We need the backing for a rubber track where it climbs a ramp between two rollers, on a stair-climbing wheelchair. A plastic wear strip lies between this part and the belt.

Measure from the middle of the ramp, along it.

- The roller axes lie 104 mm either way with the belt slack. Their flanges have a 30 mm radius.
- Two 3 mm steel beam plates stand 40 mm apart. The inner one is plain and permanent. The outer one comes off for belt changes, and has 5.5 mm holes at ±22 mm, 7 mm from the line of the axes towards the belt.
- The strip is 38.5 mm wide. Its back lies 17 mm from that line, and its M5 screws sit at −44, 0 and +44 mm.

A stair edge can press anywhere along it with 1,180 N. It works outdoors, wet and gritty. We build 1,200 a year.

The part has to fill a 40 mm gap, back a flat strip and take screws from two sides. Standard 40 x 20 x 2 mm steel tube does all three after sawing and drilling, so nothing needs folding. The 40 mm side spans the gap and backs the strip over 34 mm of its width, between the tube's rounded corners.

I cut it 130 mm long. Its ends then stop about 9 mm short of the roller flanges with the belt slack, which leaves room for end plugs against grit.

The inner plate is permanent, so the tube is welded to it. The outer plate must come off, so that side takes two screws. A 2 mm wall holds only two and a half turns of an M5 thread. All five screw places therefore get 7 mm holes with a shallow countersink, for blind rivet nuts. The weld and the two screws pass the stair load into the plates across a span of only 40 mm, so 1,180 N hardly bends it.

CAD program (FreeCAD, mm):

```python
"""Ramp rail. Z runs along the ramp from its middle; -Y faces the wear strip and +X the outer plate. The origin is the tube's centre, so the line of the roller axes lies at y = 7."""

import FreeCAD as App
import Part
from FreeCAD import Vector

BEAM_GAP = 40
RAIL_H, TUBE_WALL = 20, 2
RAMP_RAIL = (130, (-22, 22), (-44, 0, 44))
RIVET_HOLE = 7
RIVET_HEAD = 8


def rounded_bar(w, h, length, radius):
    bar = Part.makeBox(w, h, length, Vector(-w / 2, -h / 2, -length / 2))
    corners = [e for e in bar.Edges if abs(e.CenterOfMass.z) < 1e-6]
    return bar.makeFillet(radius, corners)


def box_tube(w, h, length, wall=TUBE_WALL):
    outer = rounded_bar(w, h, length, 1.5 * wall)
    inner = rounded_bar(w - 2 * wall, h - 2 * wall, length, 0.5 * wall)
    return outer.cut(inner)


def rail_nuts(rail):
    _, side, below = rail
    return [
        *[(Vector(BEAM_GAP / 2, 0, z), Vector(-1, 0, 0)) for z in side],
        *[(Vector(0, -RAIL_H / 2, z), Vector(0, 1, 0)) for z in below],
    ]


def countersunk_hole(point, direction):
    radius, head_radius = RIVET_HOLE / 2, RIVET_HEAD / 2
    hole = Part.makeCylinder(radius, 2 * TUBE_WALL, point, direction)
    # 90 degree countersink: as deep as the radius shrinks
    sink = Part.makeCone(head_radius, radius, head_radius - radius, point, direction)
    return hole.fuse(sink)


rail = RAMP_RAIL

tube = box_tube(BEAM_GAP, RAIL_H, rail[0])
for point, direction in rail_nuts(rail):
    tube = tube.cut(countersunk_hole(point, direction))

result = tube.removeSplitter()
Part.show(result)
```
